A robot's screen head turns on a neck, which needs a cover in two halves, front and rear. Datum: where the pan axis (z, up) crosses the tilt axis (x).

- The neck's base is a disc of 71.9 mm diameter from z = −134 to −116, with M3 threads front and rear at x = 0, z = −129 and −121.
- Two cheeks fill x = ±28, y = ±20.5, up to z = 18, with their upper corners front and rear rounded to 5.5 mm. Seen from either half's own side, the right-hand one has an M3 thread at x = 24, z = −22.
- Hubs up to 32 mm in diameter are pushed in along x from both sides, after the covers are on. One has a set screw that is turned from the rear, 32.6 mm to the left of the pan axis as seen from there.
- A fixed collar of 42 mm inner radius surrounds the neck up to z = −63. The neck pans 45 degrees each way; no finger may get in.
- The head's flat back, 54 mm from the tilt axis, swings from 15 to 59 degrees back. Leave 25 mm.
- 1,200 halves a year.

The threads repeat after half a turn, so one ABS moulding can serve as front and rear, and one mould makes all 1,200.

Up to the collar's highest point the cover is round, with a 38.5 mm radius. The gap to the collar is then 3.5 mm at every pan angle. A 2.5 mm wall puts the inside at 36 mm, just over the disc.

Higher up, a round neck would come too close to the head. Over 18 mm of height it runs into flats 23 mm from the axis, whose inner faces rest on the cheeks at 20.5 mm. With its upper corner rounded to 7.5 mm, the profile reaches 28 mm from the tilt axis at most, and 54 − 28 leaves 26 mm for fingers.

The halves part through the hub holes. Those holes are 33 mm, so the widest hub passes in with 0.5 mm clear all round. A 5.5 mm hole lets a key reach the set screw.

The model, in CadQuery:

```python
"""Neck cover, as the front half: x and y from the pan axis, -y to the front, z from the floor; the tilt axis lies at TILT_Z."""

import cadquery as cq

FAR = 400  # beyond any cover
CLEAR = {2.2: 2.5, 2.9: 3.2, 3: 3.4, 3.5: 3.9, 4: 4.5, 4.2: 4.5, 5: 5.5, 6: 6.6, 8: 8.4}  # clearance holes
PAN_Y = 32  # the sloping collar's height COLLAR_Z is taken so far in front of the pan axis
TILT_Z = 1068
NECK_R, NECK_WALL, NECK_Z, NECK_HOLE = 38.5, 2.5, 934, 33
COLLAR_R, COLLAR_Z, COLLAR_SLOPE = 42, 983, 0.3
NECK_FLAT, NECK_SCREWS, NECK_TOP_SCREW = 23, (939, 947), (24, TILT_Z - 22)  # the flats leave 25 mm for fingers behind the head (ISO 13854)
NECK_ROUND_Z, NECK_RAMP = COLLAR_Z + COLLAR_SLOPE * (PAN_Y + COLLAR_R), 18  # the neck is round up to the collar's highest point, so no finger gets between them
NECK_EDGE = [(-45, 900, 0), (-45, NECK_ROUND_Z, 0), (-NECK_FLAT, NECK_ROUND_Z + NECK_RAMP, 10), (-NECK_FLAT, TILT_Z + 21, 7.5), (45, TILT_Z + 23, 0), (45, 900, 0)]  # y, z, radius
HUB_SET_X = 32.6


def outline(x, corners, inset=0.0):
    """A wire in the y, z plane at x from corners (y, z, radius), moved inward by inset."""
    wire = cq.Wire.makePolygon([cq.Vector(x, y, z) for y, z, _ in corners], close=True)
    for y, z, r in corners:
        if r:
            corner = min(wire.Vertices(), key=lambda v: (v.Center() - cq.Vector(x, y, z)).Length)
            wire = wire.fillet2D(r, [corner])
    return wire.offset2D(-inset)[0] if inset else wire


def neck_body(w):
    edge = (
        cq.Workplane("YZ", origin=(-FAR, 0, 0))
        .add(outline(-FAR, NECK_EDGE, w))
        .toPending()
        .extrude(2 * FAR)
    )
    return (
        cq.Workplane("XY", origin=(0, 0, NECK_Z - 12 * w))
        .circle(NECK_R - w)
        .extrude(FAR)
        .rotate((0, 0, 0), (0, 0, 1), 90)  # the seam goes to the back
        .intersect(edge)
        .faces(cq.selectors.AreaNthSelector(-1))
        .edges("not %LINE")
        .filter(lambda e: e.Center().z > NECK_Z + 1)
        .fillet(4 - w)
    )


front_half = (
    cq.Workplane("XY")
    .box(2 * FAR, FAR - 0.1, 4 * FAR, centered=(True, False, False))
    .translate((0, -FAR, 0))
)
tilt_hole = cq.Workplane("YZ", origin=(-FAR, 0, TILT_Z)).circle(NECK_HOLE / 2).extrude(2 * FAR)
screw_holes = (
    cq.Workplane("XZ")
    .pushPoints([NECK_TOP_SCREW, *[(0, z) for z in NECK_SCREWS]])
    .circle(CLEAR[3] / 2)
    .extrude(FAR)
)
hub_set_hole = (  # for the drive hub's set screw
    cq.Workplane("XZ")
    .pushPoints([(-HUB_SET_X, TILT_Z)])
    .circle(CLEAR[5] / 2)
    .extrude(FAR)
)

cover = (
    neck_body(0)
    .cut(neck_body(NECK_WALL))
    .intersect(front_half)
    .cut(tilt_hole)
    .cut(screw_holes)
    .cut(hub_set_hole)
)

result = cover
```
